Between a drone and its payload sits a plate: four rubber dampers hold it up, and the payload's round connector hangs from it. I need that plate, 5,000 times a year.

Datum: the connector's axis, x right, y forward. The dampers stand at (±55, -29) and (±55, 102) mm. Each has a round neck, 8 mm across and 2 mm long, between two rubber shoulders, the wider 12 mm across. The connector lies against the underside, is 41 mm across there and takes four M3 screws from above at (±12, ±12) mm. A cable passes through on the axis and needs 14 mm. An O-ring round the connector, 45 mm across outside, rubs on the underside and needs a flat, unbroken face.

At full thrust the payload pulls down on the axis with 56 N. Weather reaches both faces.

The dampers' necks fix the thickness at 2 mm, so the plate is a flat blank. I stamp it from aluminium 5052-H32 with all holes pierced in the same die, and anodise it against weather.

The connector sits nearer the rear dampers, which take 56 x 102/131 = 44 N, or 22 N each. The plate is therefore a body with four arms. The rear arms are about 17.7 mm wide. Even if that width ran right up to the connector, 42 mm from the damper, the bending would be 0.9 N m and the stress below 80 MPa; this alloy yields near 190 MPa.

Round the axis the plate reaches at least 24 mm out, so the O-ring stays on unbroken metal. The holes follow the neighbours: 8 mm for the dampers, 3.4 mm for the screws and 14 mm for the cable. The corners are rounded. A window of 18 x 22 mm lies ahead of the connector.

CAD program (CadQuery, mm):

```python
"""Damper plate. The connector's axis stands at x = 0, y = PORT_Y, so the origin lies 106 mm behind it."""

from math import sin, tan
import cadquery as cq


def both(half):
    """Points of the right half, followed by their mirror images."""
    return [*half, *[(-p[0], *p[1:]) for p in reversed(half) if p[0]]]


CLEAR = {2: 2.4, 2.5: 2.9, 3: 3.4, 4: 4.5}  # ISO 273 clearance holes
DAMPERS = [(55, 77), (55, 208)]
PLATE_T = 2
DAMPER_NECK = 8
PORT_Y = 106
PORT_SCREWS = [(x, y) for x in (-12, 12) for y in (-12, 12)]
LEAD_WAY = 14


def outline(points):
    """A closed wire through corners (u, v, radius)."""
    flat = [cq.Vector(p[0], p[1]) for p in points]
    wire = cq.Workplane("XY")
    for k, here in enumerate(flat):
        r = points[k][2]
        back = (flat[k - 1] - here).normalized()
        on = (flat[(k + 1) % len(flat)] - here).normalized()
        half, middle = back.getAngle(on) / 2, (back + on).normalized()
        start = here + back * (r / tan(half))
        mid = here + middle * (r / sin(half) - r)
        end = here + on * (r / tan(half))
        wire = wire.lineTo(start.x, start.y) if k else wire.moveTo(start.x, start.y)
        wire = wire.threePointArc((mid.x, mid.y), (end.x, end.y))
    return wire.close()


PLATE_PLAN = both([(22, 82, 10), (31, 86, 6), (56, 64, 8.5), (68, 77, 8.5), (25, 117, 12), (25, 160, 12), (68, 208, 8.5), (55, 221, 8.5), (12, 168, 12)])

window = (
    cq.Workplane("XY", origin=(0, 146, 0))
    .rect(18, 22)
    .extrude(PLATE_T)
    .edges("|Z")
    .fillet(6)
)

result = (
    outline(PLATE_PLAN)
    .extrude(PLATE_T)
    .cut(window)
    .faces(">Z")
    .workplane(origin=(0, 0, 0))
    .pushPoints(both(DAMPERS))
    .hole(DAMPER_NECK)
    .faces(">Z")
    .workplane(origin=(0, PORT_Y, 0))
    .pushPoints([(0, 0)])
    .hole(LEAD_WAY)
    .pushPoints(PORT_SCREWS)
    .hole(CLEAR[3])
)
```
